Design the weight that balances part of a robot's forearm. It hangs on a crank that turns about the shoulder axis.

Datum: the shoulder axis, x along the crank, and the crank's flat outer face. With the crank level it should give about 500 N m. The forearm's line is 9° off the crank's, toward +y, so let the centre of mass lean that way by some degrees.

The crank offers four holes for M20 screws at x = 448 and 506, y = ±55, and two reamed holes of 16 at the same x, y = 0. Those two distances can differ by 0.03 mm between the pieces.

Room: x from 405, just past a pin's flange, radius up to 700, y from -250 to +350, and 170 out from the crank's face. The buffers stop it at up to about 25 m/s². It is fitted with one hoist, crank level, -y side up. Our foundry pours iron no thicker than 60 mm. 150 a year, outdoors never, splashes sometimes.

500 N m at about half a metre means 100 kg. Within 170 mm of depth that is a thick lump, well past the 60 mm that the foundry pours in iron, so it becomes one solid block of cast steel, 150 thick.

In plan it is a rounded sector from x = 410 to radius 635. It reaches further toward +y than -y, which turns its centre of mass by about 6°. The moment is 100 x 9.81 x 0.52 = 510 N m. Sand casting suits 150 a year; it asks for 3° of draft and large rounds, 50 in plan.

The face toward the crank is machined, with four M20 threads 40 deep. One hole takes a round dowel, which locates. The other takes a diamond pin, which only stops rotation and so tolerates the scatter; its recess of 22 x 3 houses the pin's collar.

An M16 thread on the -y side, over the centre of mass, lets it hang square to the crank.

The model, in build123d:

```python
"""Counterweight. The crank's outer face lies at z = -110, and the weight reaches from there toward -z; the shoulder axis is z."""

import math
from collections import namedtuple
from build123d import *

Holes = namedtuple("Holes", "face spots d depth kind sink pitch", defaults=("drill", None, None))
Diamond = namedtuple("Diamond", "d length land play recess")


def polar(r, angle):
    return (r * math.cos(math.radians(angle)), r * math.sin(math.radians(angle)))


def grid(xs, ys):
    return [(x, y) for x in xs for y in ys]


def up(z):
    return Plane.XY.offset(z)


ORIGIN = (0, 0)
STOCK = 3  # on cast faces that are machined
DOWEL_FIT = 0.03  # a press, in a reamed hole
WEIGHT_DIAMOND = Diamond(16, 40, 3.5, 0.03, (22, 3))
PITCH = {3: 0.5, 4: 0.7, 5: 0.8, 6: 1, 8: 1.25, 10: 1.5, 12: 1.75, 16: 2, 20: 2.5}
OUTPUT_Z = 110  # from z = 0 down to the crank's outer face
WEIGHT_T, WEIGHT_R, WEIGHT_IN, WEIGHT_ARC, WEIGHT_BACK = 150, 635, 410, (-16, 27), (-150, 275)
WEIGHT_BOLTS = grid((448, 506), (-55, 55))
WEIGHT_DOWELS, WEIGHT_EYE_AT, WEIGHT_EYE = grid((448, 506), [0]), (517, -168, -182), 16  # it hangs by an eye bolt over its middle, the crank level, and goes onto a dowel and a diamond pin


def spun(points):
    """The solid that the outline (r, z) sweeps about z."""
    return Solid.revolve(Face(Wire.make_polygon([(r, 0, z) for r, z in points])), 360, Axis.Z)


def hole_sizes(holes):
    """The pitch of a tapped hole, and the size and depth of the drill that comes first."""
    if holes.kind == "tap":
        pitch = holes.pitch or PITCH[holes.d]
        return pitch, round(holes.d - pitch + 0.01, 1), holes.depth + 3 * pitch
    return (None, round(holes.d) - (0.5 if holes.d > 13 else 0.2), holes.depth) if holes.kind == "ream" else (None, holes.d, holes.depth)


def drill(*sets):
    """Cuts sets of holes, with their counterbores and drill points, into the piece that is being built."""
    tools = []
    for holes in sets:
        _, core, deep = hole_sizes(holes)
        mouth = [(holes.sink[0] / 2, 0), (holes.sink[0] / 2, -holes.sink[1]), (holes.d / 2, -holes.sink[1])] if holes.sink else [(holes.d / 2, 0)]
        end = [(core / 2, -holes.depth)] * (core < holes.d) + [(core / 2, -deep)] * (deep > holes.depth)
        tool = spun([(0, 0), *mouth, (holes.d / 2, -holes.depth), *end, (0, -deep - 0.3 * core)])
        tools += [holes.face.location * Pos(*spot) * tool for spot in holes.spots]
    add(tools, mode=Mode.SUBTRACT)


def eye_bolt_holes(face, spots, thread, sunk):
    """Threads for DIN 580 eye bolts, each with a spot face for the collar."""
    return Holes(face, spots, thread, sunk + 1.5 * thread + 6, "tap", (2 * thread + 4, sunk))


def pin_holes(face, spots, diamond, depth):
    """The holes that a round dowel and its diamond pin are pressed into."""
    return [Holes(face, [spot], diamond.d - DOWEL_FIT, depth, "ream", recess) for spot, recess in zip(spots, (None, diamond.recess))]


WEIGHT_EYE_FACE = Plane(WEIGHT_EYE_AT, (1, 0, 0), (0, -1, 0))
WEIGHT_PIN_HOLES = pin_holes(up(-OUTPUT_Z), WEIGHT_DOWELS, WEIGHT_DIAMOND, 22)
WEIGHT_HOLES = [Holes(up(-OUTPUT_Z), WEIGHT_BOLTS, 20, 40, "tap"), *WEIGHT_PIN_HOLES, eye_bolt_holes(WEIGHT_EYE_FACE, [ORIGIN], WEIGHT_EYE, 12)]


def weight_form():
    # One solid block of cast steel, as the foundry pours iron no thicker than 60
    parting, corners = -OUTPUT_Z - 30, [polar(WEIGHT_R, angle) for angle in WEIGHT_ARC]
    with BuildPart() as form:
        with BuildSketch(up(parting)) as outline:
            with BuildLine():
                Polyline(corners[1], (WEIGHT_IN, WEIGHT_BACK[1]), (WEIGHT_IN, WEIGHT_BACK[0]), corners[0])
                ThreePointArc(corners[0], (WEIGHT_R, 0), corners[1])
            make_face()
            fillet(outline.vertices(), 50)
        extrude(outline.sketch, 30 + STOCK, dir=(0, 0, 1), taper=3)
        extrude(outline.sketch, WEIGHT_T - 30, dir=(0, 0, -1), taper=3)
        fillet(form.edges().group_by(Axis.Z)[0], 30)
        fillet(form.edges().group_by(Axis.Z)[-1], 24)
    return form.part


with BuildPart() as weight:
    add(weight_form())
    split(bisect_by=up(-OUTPUT_Z), keep=Keep.BOTTOM)
    drill(*WEIGHT_HOLES)

result = weight.part
```
